This bolt holds a rack drawer shut. It moves 6 down to release, and must let the drawer latch itself when pushed home. Datum: back face of the drawer's front sheet, its top edge, midline; bolt at rest, drawer shut.

- Fixed steel lip: lower edge 4 up, rear face 1.6 back. Scatter: 1.4 in height, 1.8 fore and aft.
- Finger grip: body 42.5 x 30.2 where it starts, 4.5 in front of the sheet's back, tapering 2.5 degrees a side to the rear, comes through a window 44.6 wide. It lies 11.5 to 41.7 down. Bosses end 15 back, for 2.2 tapping screws on the midline 16.5 down, and at ±16.5, 29.5 down.
- The grip's 100 N pull passes through the bolt to the sheet's back.
- Spring: 7 across, axis 4.3 back, top end 44 down, 6 to 11 N upward.
- Room: 59 wide, 19.5 back including screw heads 1.8 high, 64 down, 10 up.

Quantity: 4,000 a year.

It slides on steel at the lip and on the sheet, so it is acetal, moulded in a two-plate tool.

The nose is 26 mm wide and stands 4 mm above the lip's lower edge. With 1.4 mm of scatter, 2.6 mm still catches, and the 6 mm travel still clears. Its face lies 2.2 mm behind the lip, more than the 1.8 mm fore-and-aft scatter. Behind it a 38-degree ramp falls about 8 mm, so a low lip still meets slope. Three cores from the front leave a 2 mm skin under the ramp.

A cup takes the grip's body with 0.2 mm at left, right and top, and none below, where the body bears on it. Its rear wall has three 2.5 mm screw holes. The flange is 56 mm wide, with a 2.4 mm runner along each edge that bears on the sheet beside the window.

Below, a channel 8.5 mm wide guides the 7 mm spring. It is open in front and below, so the spring can be slipped in last.

The part in FreeCAD (millimetres):

```python
"""Latch bolt. Origin on the midline, 24 below the sheet's top edge and 4.5 in front of its back face; y is up, z to the front."""

import FreeCAD as App
import Part
from FreeCAD import Vector
from math import cos, radians, tan

STOUT = 1.9
HEAVY = 1.52
RACK_H = 177
LIP_H = 8
TRAY_TOP = 165
FACE_T = 2.28
FACE_GAP = 2  # from the sheet's front face to the lip's front face, drawer shut
LATCH_Z = 141
LATCH_PLAY = 0.3
LATCH_Y = -FACE_T - LATCH_PLAY
WALL, THIN_WALL, ROOT_R, DRAFT, RIB_DRAFT = 2, 1.5, 0.5, 2.5, 0.5
POCKET_W = 39.5
POCKET_H = 22
POCKET_D = 11.5
BODY_W, BODY_H, BODY_D = POCKET_W + 2 * THIN_WALL, 30.2, POCKET_D + WALL  # runs in the cut-out
BODY_Y = POCKET_H / 2 + THIN_WALL - BODY_H / 2
BOSSES = [(-16.5, -5.5), (16.5, -5.5), (0, 7.5)]
BOSS_END = -BODY_D - 6
CLEAR_D = 2.5
BOLT_RIM = LATCH_Y - STOUT - LATCH_PLAY  # the runners' face, just behind the tray front
FLANGE_W, FLANGE_H = 56, 46
FLANGE_Y = TRAY_TOP - LATCH_Z - FLANGE_H / 2
RUNNER_W, BOLT_FIT = 2.4, 0.2  # the runners bear beside the tray front's window
NOSE_W, NOSE_LAND, CORE_W, CORE_PITCH = 26, 0.8, 6.4, 7.8  # three cores leave a skin on the ramp
RAMP = 38  # degrees to the drawer's travel
CATCH, CATCH_PLAY = 4, 2.2  # behind the housing's lip; both take up the scatter of bends, holes and slides
NOSE_TOP, NOSE_FACE = RACK_H - LIP_H + CATCH - LATCH_Z, LATCH_Y - FACE_GAP - HEAVY - CATCH_PLAY
SPRING_TOP = -20
CHUTE_W, CHUTE_L, CHUTE_D, CHUTE_OUTSIDE, CHUTE_CLEAR = 8.5, 12.5, 8.4, 13, 0.4  # guides the spring


def joined(arcs):
    """A closed wire of arcs with straight lines between them."""
    edges = []
    for arc, following in zip(arcs, arcs[1:] + arcs[:1]):
        edges.append(arc)
        edges.append(Part.makeLine(arc.Vertexes[-1].Point, following.Vertexes[0].Point))
    return Part.Wire(edges)


def rounded_rect(width, height, radius, centre):
    """A centred rectangle with rounded corners, or sharp ones if the radius is 0."""
    x, y = width / 2 - radius, height / 2 - radius
    corners = [centre + Vector(i * x, j * y, 0) for i, j in ((1, 1), (-1, 1), (-1, -1), (1, -1))]
    if radius == 0:
        return Part.makePolygon(corners + corners[:1])
    return joined(
        [
            Part.makeCircle(radius, corner, Vector(0, 0, 1), 90 * i, 90 * (i + 1))
            for i, corner in enumerate(corners)
        ]
    )


def slot(length, width, centre):
    """A centred upright slot with round ends."""
    end = Vector(0, (length - width) / 2, 0)
    return joined(
        [
            Part.makeCircle(width / 2, centre + end, Vector(0, 0, 1), 0, 180),
            Part.makeCircle(width / 2, centre - end, Vector(0, 0, 1), 180, 360),
        ]
    )


def drafted_block(width, height, radius, centre, depth, draft):
    """A block on a rounded rectangle, narrowing along z from its centre."""
    inset = abs(depth) * tan(radians(draft))
    base = rounded_rect(width, height, radius, centre)
    end = rounded_rect(
        width - 2 * inset,
        height - 2 * inset,
        radius - inset if radius else 0,
        centre + Vector(0, 0, depth),
    )
    return Part.makeLoft([base, end], True, True)


def edges_at(shape, z):
    """The edges that lie level at z."""
    return [e for e in shape.Edges if abs(e.CenterOfMass.z - z) < 0.01]


def over_ramp(drop=0):
    """What lies over the nose's ramp, or over a plane so far under it."""
    top = NOSE_TOP - drop / cos(radians(RAMP))
    block = Part.makeBox(2 * NOSE_W, NOSE_W, 2 * NOSE_W, Vector(-NOSE_W, 0, -NOSE_W))
    block.rotate(Vector(0, 0, 0), Vector(1, 0, 0), -RAMP)
    block.translate(Vector(0, top, NOSE_FACE - NOSE_LAND))
    return block


def bolt_outside():
    """The bolt before it is cored: ramped nose, cap, running flange and spring chute."""
    nose = drafted_block(
        NOSE_W, NOSE_TOP, 0, Vector(0, NOSE_TOP / 2, NOSE_FACE), BOSS_END - NOSE_FACE, RIB_DRAFT
    ).cut(over_ramp())
    flange = drafted_block(FLANGE_W, FLANGE_H, WALL, Vector(0, FLANGE_Y, NOSE_FACE), WALL, DRAFT)
    cap = drafted_block(
        BODY_W + 2 * WALL,
        BODY_H + 2 * WALL,
        2 * WALL,
        Vector(0, BODY_Y, NOSE_FACE),
        BOSS_END - WALL - NOSE_FACE,
        DRAFT,
    )
    cap = cap.makeFillet(WALL, edges_at(cap, BOSS_END - WALL))
    cap = cap.fuse(flange).removeSplitter()
    # the edges where the cap meets the flange
    cap_root = [
        e
        for e in edges_at(cap, NOSE_FACE)
        if abs(e.CenterOfMass.x) < BODY_W / 2 + 2 * WALL
        and abs(e.CenterOfMass.y - BODY_Y) < BODY_H / 2 + 2 * WALL
    ]
    cap = cap.makeFillet(WALL / 2, cap_root)
    runner_x = (FLANGE_W - RUNNER_W) / 2
    runner_h = BOLT_RIM - NOSE_FACE
    inset = runner_h * tan(radians(DRAFT))
    runners = [
        Part.makeLoft(
            [
                slot(FLANGE_H - WALL, RUNNER_W, Vector(x, FLANGE_Y, NOSE_FACE)),
                slot(FLANGE_H - WALL - 2 * inset, RUNNER_W - 2 * inset, Vector(x, FLANGE_Y, BOLT_RIM)),
            ],
            True,
            True,
        )
        for x in (-runner_x, runner_x)
    ]
    chute_h = CHUTE_L - SPRING_TOP
    chute_centre = Vector(0, SPRING_TOP - CHUTE_L + chute_h / 2, NOSE_FACE)
    chute_back = drafted_block(
        CHUTE_OUTSIDE, chute_h, 0, chute_centre, BOLT_RIM - CHUTE_D - WALL - NOSE_FACE, DRAFT
    )
    chute_front = drafted_block(
        CHUTE_OUTSIDE, chute_h, 0, chute_centre, BOLT_RIM - CHUTE_CLEAR - NOSE_FACE, DRAFT
    )
    outside = nose
    for part in [cap] + runners + [chute_back, chute_front]:
        outside = outside.fuse(part).removeSplitter()
    return outside


# the latch bears on this room's lower wall, straight over the spring
room = drafted_block(
    BODY_W + 2 * BOLT_FIT,
    BODY_H + BOLT_FIT,
    WALL,
    Vector(0, BODY_Y + BOLT_FIT / 2, 0),
    BOSS_END,
    DRAFT,
)
room = room.makeFillet(ROOT_R, edges_at(room, BOSS_END))

spring_room = drafted_block(
    CHUTE_W, 2 * CHUTE_L, 0, Vector(0, SPRING_TOP - CHUTE_L, BOLT_RIM), -CHUTE_D, RIB_DRAFT
)
spring_room = spring_room.makeFillet(
    WALL / 2,
    [e for e in edges_at(spring_room, BOLT_RIM - CHUTE_D) if abs(e.CenterOfMass.x) > CHUTE_W / 4],
)

# cores the nose
core_y = BODY_Y + BODY_H / 2 + THIN_WALL + NOSE_TOP / 2
cores = [
    drafted_block(
        CORE_W, NOSE_TOP, ROOT_R, Vector(x, core_y, BOLT_RIM), BOSS_END + WALL - BOLT_RIM, RIB_DRAFT
    ).cut(over_ramp(WALL))
    for x in (-CORE_PITCH, 0, CORE_PITCH)
]

holes = [
    Part.makeCylinder(CLEAR_D / 2, 3 * WALL, Vector(x, y, BOSS_END - 2 * WALL)) for x, y in BOSSES
]

bolt = bolt_outside()
for tool in [room, spring_room] + cores + holes:
    bolt = bolt.cut(tool)

result = bolt.removeSplitter()
Part.show(result)
```
